- Holds the socket that a mobile robot's battery slides onto, and stops a battery that is pushed in upside down.
- Datum: heights from the floor, distances ahead of the seated battery's front face.
- It stands across a 3 mm steel channel, 164 mm wide inside, with its top edges at 177. Each wall has a notch in its top edge, 10 deep, from 19.9 to 23.1 ahead.
- Socket: body 60 x 28, centred at height 125. Its ears seat on a face 23 ahead, with two M3 screws 80 apart. The body reaches 16 back from that face.
- Battery plug: 48 x 16, standing out 19. Its centre is at height 125, or at 87 when the battery is upside down.
- The battery may move 1 mm further forward.
- Load: 13 kg battery, pushed home by hand, say 200 N.
- Indoors; 200 a year.

The socket needs a stiff upright face, and the upturned plug needs something in its way that the right one never meets. One folded sheet gives both. I cut it by laser from 3 mm S235, which welds to the channel.

The upright fills the 164 mm width and has a 61 x 29 window for the socket's body. The M3 threads are tapped straight into the sheet, where 3 mm gives six turns.

At the bottom a flange runs 20 mm back toward the battery, from height 86 to 89. An upturned plug spans 79 to 95, so it meets the flange's edge 16 mm before the battery is home. The push runs along the flange and does not bend it. The right plug passes 28 mm above. The flange ends 3 mm short of the battery, more than its 1 mm of play.

Two ears, 10 high, stand out 3 mm at the top. They lie in notches in the channel's walls and set the plate's place for welding.

The part in FreeCAD (millimetres):

```python
"""Socket plate. Its ears lie in the channel's notches. Its flange stands in the way of the plug of a battery that is upside down.
Origin: on the floor under the robot's middle, with y forward and z up. The seated battery's front face is at y = 92."""

import math
import FreeCAD as App
import Part
from FreeCAD import Vector

GAP_Z = 180
WALL = 3  # sheet of the plate and of the channel
TUB_X = 85
BATTERY_Y = (-268, 92)
BATTERY_Z = (39, 173)
SOCKET_Y, SOCKET_Z, SOCKET, SOCKET_PITCH, SOCKET_EAR = 112, 125, (60, 28), 80, 10
SIDES = (1, -1)  # right, left
X, Y = Vector(1, 0, 0), Vector(0, 1, 0)


def folded(start, corner, end, t, x):
    """The section at x of a sheet whose outer face runs from start along y to corner, then up to end, with the metal inside."""
    (y0, z0), (y1, z1) = start, end
    yc, zc = corner[0] - 2 * t, corner[1] + 2 * t  # centre of the bend
    c = math.sqrt(0.5)

    def bend(r):
        return Part.Arc(Vector(x, yc, zc - r), Vector(x, yc + r * c, zc - r * c), Vector(x, yc + r, zc)).toShape()

    def line(a, b):
        return Part.LineSegment(Vector(x, *a), Vector(x, *b)).toShape()

    return Part.Face(Part.Wire([
        line((y0, z0), (yc, z0)),
        bend(2 * t),
        line((y1, zc), (y1, z1)),
        line((y1, z1), (y1 - t, z1)),
        line((y1 - t, z1), (y1 - t, zc)),
        bend(t),
        line((yc, z0 + t), (y0, z0 + t)),
        line((y0, z0 + t), (y0, z0)),
    ]))


half, top, low = TUB_X - WALL, GAP_Z - WALL, sum(BATTERY_Z) - SOCKET_Z - 1

section = folded((BATTERY_Y[1] + 3, low), (SOCKET_Y + WALL, low), (SOCKET_Y + WALL, top), WALL, -half)
plate = section.extrude(X * (2 * half))
ears = Part.makeBox(2 * TUB_X, WALL, SOCKET_EAR, Vector(-TUB_X, SOCKET_Y, top - SOCKET_EAR))
plate = plate.fuse(ears).removeSplitter()

window = Part.makeBox(SOCKET[0] + 1, WALL + 2, SOCKET[1] + 1,
                      Vector(-SOCKET[0] / 2 - 0.5, SOCKET_Y - 1, SOCKET_Z - SOCKET[1] / 2 - 0.5))
holes = [Part.makeCylinder(3 / 2, WALL + 2, Vector(s * SOCKET_PITCH / 2, SOCKET_Y - 1, SOCKET_Z), Y) for s in SIDES]
for tool in [window] + holes:
    plate = plate.cut(tool)

result = plate
Part.show(result)
```
